600 pivot pins a year are needed for the sprung wheel arms of a low truck. The arm turns by 4.3 degrees in all on two 16 mm bushes, each 12 mm long, with 24 mm flanges whose outer faces lie 44 mm either side of the arm's middle. Outside them stand two fixed cheeks, from 44.6 to 54.1 mm. Each has a slot 16.2 mm wide that opens downward, with a flat roof 6 mm above the pin's axis and an M6 thread going up from it, 49.4 mm from the middle. Wheel and stop together push the pin up and forward with 3.3 kN. The pin must not turn in the cheeks, and pin and arm must come out downward together.

Because the load pushes upward, the cheeks can be open below: the slot's roof carries the wheel, and the screws hold only the arm's own weight when the truck is raised. The pin is made to suit that.

It is turned to 15.97 mm and is 113.3 mm long. Both ends carry two flats, 12 mm apart. The upper flat lies against the roof and stops the pin turning; the lower one seats the screw's head. A 5.5 mm hole passes through the flats at 49.4 mm. The flats begin 44.1 mm from the middle, just outside the bushes, so the bushes run on a full round.

The holes are for M5 screws, not for the M6 of the cheeks' threads. An M6 cap head is 10 mm wide and the cheek only 9.5 mm thick, so the head would reach in to 44.4 mm. The arm has 0.6 mm of side play to each cheek, but after 0.4 mm its bush flange would rub on the head. M5 screws have 8.5 mm heads, which end at 45.1 mm, behind the cheek's face, and they are ample for the arm's weight. The cheeks' designer is asked to tap the threads M5 instead of M6, in the same places.

From the middle of a bush to its cheek is 11.4 mm, so half the load bends the pin with 19 N·m, or 47 MPa. Wear decides the material: 42CrMo4, with the journals hardened and ground.

The part in OpenSCAD (millimetres):

```openscad
// Rocker pin. The origin is at the arm's middle, Z runs along the pin and Y points up in the truck.

$fn = 96;
eps = 0.01;

T_SPINE = 9.53;
LEAD_IN = 0.5;
PLAY = 0.6;
CLEAR_M5 = 5.5;
SIDES = [-1, 1];  // the pin's two ends, and its two flats
PIN_D = 16;
PIN_RUN = 15.97;
BUSH_LIP = 1;
KNUCKLE_W = 86;
CHEEK_IN = KNUCKLE_W / 2 + BUSH_LIP + PLAY;  // from the arm's middle
CHEEK_MID = CHEEK_IN + T_SPINE / 2;
PIN_FLATS = 12;
PIN_OUT = 2.5;

ROCKER_PIN_HALF = CHEEK_IN + T_SPINE + PIN_OUT;
FLATS_FROM = KNUCKLE_W / 2 + BUSH_LIP + 0.1;

module rocker_pin_blank() {
    r = PIN_RUN / 2;
    h = ROCKER_PIN_HALF;
    rotate_extrude()
        polygon([
            [0, -h],
            [r - LEAD_IN, -h],
            [r, -h + LEAD_IN],
            [r, h - LEAD_IN],
            [r - LEAD_IN, h],
            [0, h]
        ]);
}

module rocker_pin() {
    difference() {
        rocker_pin_blank();

        for (s = SIDES, e = SIDES)
            translate([0, s * (PIN_FLATS + PIN_D) / 2, e * (FLATS_FROM + PIN_D / 2)])
                cube(PIN_D, center = true);

        // the bush's flange would rub on an M6 head
        for (e = SIDES)
            translate([0, 0, e * CHEEK_MID])
                rotate([90, 0, 0])
                    cylinder(d = CLEAR_M5, h = PIN_FLATS + 2 * eps, center = true);
    }
}

rocker_pin();
```
